A NEMA 23 stepper (38.1 mm pilot, 5 mm holes on a 47.14 mm square, 21 mm shaft) drives a vertical lead screw on a milling head, and this part holds it above the head's plate, in line with the screw; the plate has M5 threads on the same square. From the screw's axis at the plate's top, a 43.96 mm round bearing cap stands 9.2 mm high in the middle, or 12.2 mm with its screw heads, the screw's shaft ends 25.2 mm up, and a 19 mm coupling has set screws facing forward 20.2 and 32.7 mm up, which a fitter must reach; a circuit board goes on the right with M3 screws at 16 mm forward (23 and 41.5 mm up) and 16 mm back (23 mm up), and a cable-chain arm on the back with M4 screws 16 mm to the right, 19 and 33 mm up. The motor holds 0.55 N m, a hand may push the arm with 20 N, the room is 33 mm to front and back, and the need is 200 a year.

The two shafts set the height: 25.2 + 21 = 46.2 mm, so 47 mm leaves 0.8 mm between their ends inside the coupling. Plan size follows the motor, at 56 x 56 mm.

One block of 6061 is milled standing in the vise. A 38.2 mm bore takes the motor's pilot at the top, and a 44 mm seat, 13 mm deep, drops over the bearing cap below. The motor is therefore centred on the bearings themselves, and the coupling has little misalignment to take up. Four posts would need their own centring, and would give the board and the arm nothing to screw to.

The front is open over its full height by a 17 mm slot, through which a key reaches both set screws. The motor's long screws pass through the four corners into the plate.

The M3 and M4 threads lie 16 mm off the middle, where the wall beside the bore is over 17 mm thick, clear of the corner holes.

The part in CadQuery (millimetres):

```python
"""Motor spacer."""

import cadquery as cq

SPACER_H = 47
SPACER_SLOT = 17
MOTOR_PITCH = 47.14
MOTOR_SEAT = 38.2
CAP_SEAT = (44, 13)
LEAD_IN = 0.5
HEAD_D = 56
HEAD_T = 10
HEAD_R = 2
HEAD_HIGH_Z = 389
JUNCTION_UP = 28.5
JUNCTION_HOLES = [(-16, -5.5), (-16, 13), (16, -5.5)]
CARRIER_SCREWS = [(16, 418), (16, 432)]
PITCH = {3: 0.5, 4: 0.7, 5: 0.8, 8: 1}
CLEAR = {3: 3.4, 4: 4.5, 5: 5.5}


def tap_blind(places, d, depth):
    """A thread, with its tap drill three pitches deeper."""
    return places.cboreHole(d - PITCH[d], d, depth, depth + 3 * PITCH[d])


def seat(d, depth):
    """A fitting bore with its lead-in."""
    return (
        cq.Workplane("XZ")
        .polyline([(0, 0), (d / 2 + LEAD_IN, 0), (d / 2, LEAD_IN), (d / 2, depth), (0, depth)])
        .close()
        .revolve(360, (0, 0, 0), (0, 1, 0))
    )


spacer = (
    cq.Workplane("XY")
    .box(HEAD_D, HEAD_D, SPACER_H, centered=(True, True, False))
    .edges("|Z")
    .fillet(HEAD_R)
    .cut(cq.Workplane("XY").center(0, -HEAD_D / 2).rect(SPACER_SLOT, HEAD_D).extrude(SPACER_H))
    .cut(cq.Workplane("XY").circle(MOTOR_SEAT / 2).extrude(SPACER_H))
    .cut(seat(*CAP_SEAT))
)
spacer = (
    spacer.copyWorkplane(cq.Workplane("XY", origin=(0, 0, SPACER_H)))
    .rarray(MOTOR_PITCH, MOTOR_PITCH, 2, 2)
    .hole(CLEAR[5])
)
spacer = tap_blind(
    spacer.copyWorkplane(cq.Workplane("YZ", origin=(HEAD_D / 2, 0, JUNCTION_UP))).pushPoints(JUNCTION_HOLES),
    3,
    7,
)
spacer = tap_blind(
    spacer.copyWorkplane(cq.Workplane("ZX", origin=(0, HEAD_D / 2, 0))).pushPoints(
        [(z - HEAD_HIGH_Z - HEAD_T, x) for x, z in CARRIER_SCREWS]
    ),
    4,
    9,
)  # for the chain carrier

result = spacer
```
